Operators stand beside a vacuum chamber that may be baked at 120 °C, and its left side needs a guard from top to bottom, 30 a year. From the chamber's vertical axis and its underside, the chamber's side face is 272 mm to the left, its front face 235 mm forward, and a slanted face joins the two from 115 mm forward on the side to 212 mm left on the front; a sight window, whose 65 mm retainer and screws stand 10 mm proud, sits in the side face level with the axis at 272 mm height and must stay visible. A separate top plate, screwed down on the chamber's top at 363 mm height, carries the guard and is cut to its outline, while a frame arm reaches 285 mm left, a valve's flange in front reaches 187 mm left, and gauge flanges begin 190 mm behind the axis.

The guard should follow the chamber at a distance, touching it nowhere. I fold one 2 mm sheet of 5052 into three facets: a 27 mm strip in front, a slanted face and a 295 mm side, 364 mm high. Two bends do it, so the facets need no weld between them.

The side's outer face lies 290 mm from the axis. That leaves 16 mm of air to the chamber, 6 mm to the window's screw heads and 3 mm to the frame arm. The slanted face runs nearly parallel to the chamber's, 16 to 17 mm off.

The front strip ends 197 mm from the axis, 10 mm short of the valve's flange, and the side ends 175 mm behind the axis, before the gauge flanges.

A 52 mm hole in front of the window lets the operator look in. The sheet is laser-cut, folded, welded to its top plate and then powder-coated with it.

Bare, the sheet doesn't protect anyone during a bake. The top plate brings the chamber's heat into the sheet, whose upper edge comes to about 90 °C, and through the open sight hole a finger reaches the window's screws, 8 mm behind the outer face and at 120 °C. Both burn at a touch. So after coating, the whole outside gets 15 mm of self-adhesive silicone foam, with a 52 mm hole over the sight hole. It runs up over the top plate's rim and 5 mm past the sheet's lower, rear and front edges, notched in front for the cheek that the top plate folds down there, so that a hand meets foam before metal.

Under the foam the sheet may get as hot as the chamber. With 0.08 W/(m K) in the foam and 10 W/(m² K) from it to a room at 20 °C, its surface then comes to 55 °C; 10 mm of foam would leave 64 °C. ISO 13732-1 allows plastics 60 °C for a touch of one minute.

A clear polycarbonate pane, 80 mm square and 3 mm thick, closes the hole in the foam and keeps fingers off the screws. Four PEEK screws M4 x 25 hold it through 15 mm PEEK sleeves, with nuts behind the sheet, in 4.5 mm holes 60 mm apart, clear of the window's retainer. The pane stands 23 mm in front of the window's screws. With about 6 W/(m² K) reaching it from behind and 10 leaving it in front, it comes to (6 × 120 + 10 × 20) / 16 = 58 °C.

The top plate's upper side and its cheek burn too. I ask its designer for the same 15 mm of foam wherever a hand can reach them.

CAD program (CadQuery, mm):

```python
"""Left shroud.

The origin is on the chamber's axis, 1 mm below its underside; -x is left and -y forward.
CHAMBER_TOP, TRANSFER_Z (the window's middle) and SHROUD_Z (the sheet's lower edge) are heights above the floor.
"""

import cadquery as cq

SHEET = 2
CHAMBER_TOP = 1298
TRANSFER_Z = 1207
SHROUD_Z = 934
SIGHT_D = 52
PANE_PITCH, PANE_HOLE_D = 60, 4.5  # M4 screws of the clear pane over the sight hole
SHROUD_LINE = [(-197, -254), (-224, -254), (-290, -120), (-290, 175)]

HEIGHT = CHAMBER_TOP - SHROUD_Z
SPARE = 20  # the closed tube runs this far past both ends of the sheet

(front_x, front_y), *bends, (side_x, back_y) = SHROUD_LINE

# Sheet folded along the outer line, with an inside radius of one thickness
tube = (
    cq.Workplane("XY")
    .polyline([
        (front_x + SPARE, front_y),
        *bends,
        (side_x, back_y + SPARE),
        (front_x + SPARE, back_y + SPARE),
    ])
    .close()
    .extrude(HEIGHT)
    .edges("|Z")
    .fillet(2 * SHEET)
    .faces("|Z")
    .shell(-SHEET)
)

# Trim the tube to the two ends of the line
trim = (
    cq.Workplane("XY")
    .moveTo(front_x - 100, back_y - 250)
    .rect(200, 500)
    .extrude(HEIGHT)
)

# Sight hole
sight = (
    cq.Workplane("YZ", origin=(side_x, 0, TRANSFER_Z - SHROUD_Z))
    .circle(SIGHT_D / 2)
    .extrude(SHEET)
)

# Holes for the pane's screws; the pane stands off the sheet by the foam's 15 mm
pane_holes = (
    cq.Workplane("YZ", origin=(side_x, 0, TRANSFER_Z - SHROUD_Z))
    .rect(PANE_PITCH, PANE_PITCH, forConstruction=True)
    .vertices()
    .circle(PANE_HOLE_D / 2)
    .extrude(SHEET)
)

result = tube.intersect(trim).cut(sight).cut(pane_holes)
```
